A sealed motor box on a pool robot closes with a screwed cover, and this gasket keeps the water out at 3 m depth, for years, in chlorine. The box's rim is a wall 3 mm thick, 250 x 109 mm outside with 8 mm corner radii. It enters a groove in the cover, 3.8 mm wide and centred on the wall. When the cover's faces meet, 2.4 mm remain between the rim and the groove's floor. The joint has to survive being opened for repair, and the gasket should be easy to lay by hand. Yearly need is 30,000.

The faces set the gap at 2.4 mm, so the cord's thickness sets the squeeze. A round cord of 3 mm is pressed by 0.6 mm, a fifth, which seals without needing a stiff cover. The corners meet the same gap, so one section serves all round.

Rubber does not compress, it only moves aside, so I check the room. The cord has 7.1 mm² and the closed groove 3.8 x 2.4 = 9.1 mm². It fills 78 %, and the faces can still meet.

I choose EPDM because it stands chlorinated water and keeps its spring. A cord cut and glued would have its weakest place at the joint, so it is pressed and cured as an endless loop. The loop follows the middle of the wall, 247 x 106 mm with 6.5 mm corners, about 695 mm long. Moulded to that shape it lies in the groove by itself, without being stretched thin at the corners.

CAD program (build123d, mm):

```python
"""Gasket."""

import math
from functools import cache
from build123d import *

BOX_HALF = 125
BOX_FRONT = 19
BOX_REAR = 128
BOX_CORNER = 8
BOX_WALL = 3
GASKET_D = 3


def cos(degrees):
    return math.cos(math.radians(degrees))


def sin(degrees):
    return math.sin(math.radians(degrees))


def outline(half, front, rear, corners, bow=None, z=0):
    """A plan with round corners (front, rear); bow is the radius of a bowed front."""
    r, back = corners if isinstance(corners, tuple) else (corners, corners)
    turn = math.degrees(math.asin((half - r) / (bow - r))) if bow else 0
    centre = front + bow - (bow - r) * cos(turn) if bow else front + r
    nose = Vector(half - r + r * sin(turn), centre - r * cos(turn), z)
    bend = Vector(half - r + r * sin(45), centre - r * cos(45), z)
    heel = Vector(half - back + back * sin(45), rear - back + back * cos(45), z)
    side, flank, tail = Vector(half, centre, z), Vector(half, rear - back, z), Vector(half - back, rear, z)
    left = lambda *points: [Vector(-p.X, p.Y, p.Z) for p in points]
    arc, line = Edge.make_three_point_arc, Edge.make_line
    first = arc(*left(nose), (0, front, z), nose) if bow else line(*left(nose), nose)
    return Face(Wire([first, arc(nose, bend, side), line(side, flank), arc(flank, heel, tail), line(tail, *left(tail)),
                      arc(*left(tail, heel, flank)), line(*left(flank, side)), arc(*left(side, bend, nose))]))


def box_plan(grow, z):
    """The plan of the box's wall where it meets the gasket, grown outward."""
    return outline(BOX_HALF + grow, BOX_FRONT - grow, BOX_REAR + grow, BOX_CORNER + grow, z=z)


@cache
def make_gasket():
    path = box_plan(-BOX_WALL / 2, 0).outer_wire()
    with BuildPart() as gasket:
        with BuildSketch(Plane(path @ 0, z_dir=path % 0)):
            Circle(GASKET_D / 2)
        sweep(path=path)
    return gasket.part


result = make_gasket()
```
